We need the upright that stands between front and rear bays of a welded machine cabinet, one on each side, 40 a year. Heights are from the post's foot; its top is at 1,800 mm. Cross rails 40 mm deep meet its inner face, flush with its rear face. Side rails 40 mm wide butt against its front and rear faces; between them there are 80 mm front to rear.

A 2 mm sheet wall lies on the rear face and is held by M4 x 6 screws at 840, 1,280 and 1,720 mm. An electrical plate, also 2 mm, is held at 100 and 510 mm. All five lie on the post's centre line.

Someone may lean on the wall with 500 N at mid-height; the post should bend less than 1 mm. Slurry mist reaches the upper half. The frame is coated after welding.

The post has to fill 80 mm between the side rails, match their 40 mm width, and hold short screws directly. A sawn rectangular tube of S235, 80 x 40 mm, does all three and welds to the rails without fittings.

The wall is 4 mm. An M4 x 6 screw has 4 mm left after the sheet, and the tube gives it that whole length, nearly six threads, so no nuts are needed inside a closed section.

The long side of the tube lies front to rear, the way the wall is pushed. Its second moment of area, less the rounded corners, is then 680,000 mm⁴. Taken as simply supported over 1,760 mm, it bends 500 × 1,760³ / (48 × 210,000 × 680,000) = 0.4 mm. A 40 mm square tube of the same wall would bend 2.3 mm.

The five M4 holes pass only the rear wall. They are drilled and tapped once the frame is welded, so welding distortion doesn't move them.

The model, in CadQuery:

```python
"""Middle post."""

import cadquery as cq

TUBE = 40
DEEP_TUBE = 80
TAPPED_WALL = 4
FRAME_Z = 100
TOP_Z = 1900
PLATE_ROWS, WALL_ROWS = (200, 610), (940, 1380, 1820)


def bar(size, length, r):
    return cq.Workplane("XY").rect(*size).extrude(length).edges("|Z").fillet(r)


def tube(size, length, wall):
    bore = bar((size[0] - 2 * wall, size[1] - 2 * wall), length, 1)
    return bar(size, length, wall + 1).cut(bore)


def make_middle_post():
    holes = (
        cq.Workplane("XZ")
        .pushPoints([(0, z - FRAME_Z) for z in PLATE_ROWS + WALL_ROWS])
        .circle(4 / 2)
        .extrude(-DEEP_TUBE)
    )
    return tube((TUBE, DEEP_TUBE), TOP_Z - FRAME_Z, TAPPED_WALL).cut(holes)


result = make_middle_post()
```
